- Backs up a 4 mm steel deck where a water monitor is bolted down.
- Datum: the deck's underside below the monitor's turning axis; x forward, y left.
- Four M12 screws at (-92, ±177) and (150, ±110), reaching 13 mm below the deck.
- Recoil is 1,600 N, 478 mm above the deck, mostly rearward.
- Two lifting-spring lugs hang at (0, ±195), each with a foot 48 mm long and 12 mm wide, and push up with 1,500 N.
- Keep clear: 40 mm deck openings at (78, -198) and (70, 198), through which air and cables pass; an M12 antenna thread at (-109, -208), 10 mm long below the deck.
- Room: the deck is flat to y ±227; a wall stands at x -121.
- No access for nuts.
- Yearly need: 60.

The recoil's moment is 1,600 x 0.478 = 765 N m. Over the 242 mm between the screw rows, that is 3.2 kN on the front pair, or 1.6 kN a screw. Four millimetres of deck can't hold an M12 thread, and separate nuts would work the sheet at four spots. One plate under all four screws spreads the load and takes the spring lugs as well.

It is 12 mm S235, which gives each tapped M12 a full diameter of thread. Laser cutting makes the whole outline, 287 x 414 mm. The width brings the plate out over the lugs' feet.

Two notches, 80 mm wide and open to the sides, leave the deck openings free, with room for cables to bend. The corners have a 30 mm radius, which passes the antenna's thread with 5 mm to spare. The plate is welded to the deck and painted with it.

CAD program (build123d, mm):

```python
"""Monitor pad. The origin is on the deck's underside, 500 mm forward of the monitor's turning axis."""

from build123d import *

PAD_X, PAD_Y, PAD_T = (-612, -325), 207, 12  # doubler under the monitor
VENT_AT = (-422, -198)
SENSOR_POST_AT = (-430, 198)
MANIFOLD_BOLTS = [(-592, -177), (-592, 177), (-350, -110), (-350, 110)]
HERE = Location()
CUT = Mode.SUBTRACT


def both(value):
    return (-value, value)


def within(frames, *spots):
    return [frame * spot for frame in frames for spot in spots]


def outline(*corners):
    """A flat face through (x, y) corners; a third number rounds that corner."""
    face = Face(Wire.make_polygon([c[:2] for c in corners]))
    for x, y, radius in (c for c in corners if len(c) == 3):
        face = face.fillet_2d(radius, [face.vertices().sort_by_distance((x, y, 0))[0]])
    return face if face.normal_at().Z > 0 else -face


def boss(diameter, z0, z1, *places, mode=Mode.ADD):
    with Locations(*within(places or [HERE], Pos(0, 0, (z0 + z1) / 2))):
        Cylinder(diameter / 2, abs(z1 - z0), mode=mode)


def holes(diameter, depth, *places):
    """Holes that go into the work from each place, against its z axis."""
    boss(diameter, -depth, 0, *places, mode=CUT)


def panel(xs, ys, radius=0):
    return outline(*[(xs[i], ys[j], radius)[:3 if radius else 2] for i, j in ((0, 0), (1, 0), (1, 1), (0, 1))])


with BuildPart() as doubler:
    extrude(panel(PAD_X, both(PAD_Y), 30), -PAD_T)
    for x, y in (VENT_AT, SENSOR_POST_AT):
        extrude(Pos(x, y) * panel(both(40), both(40), 12), -PAD_T, mode=CUT)
    holes(12, PAD_T, *[Pos(*at) for at in MANIFOLD_BOLTS])

result = doubler.part
```
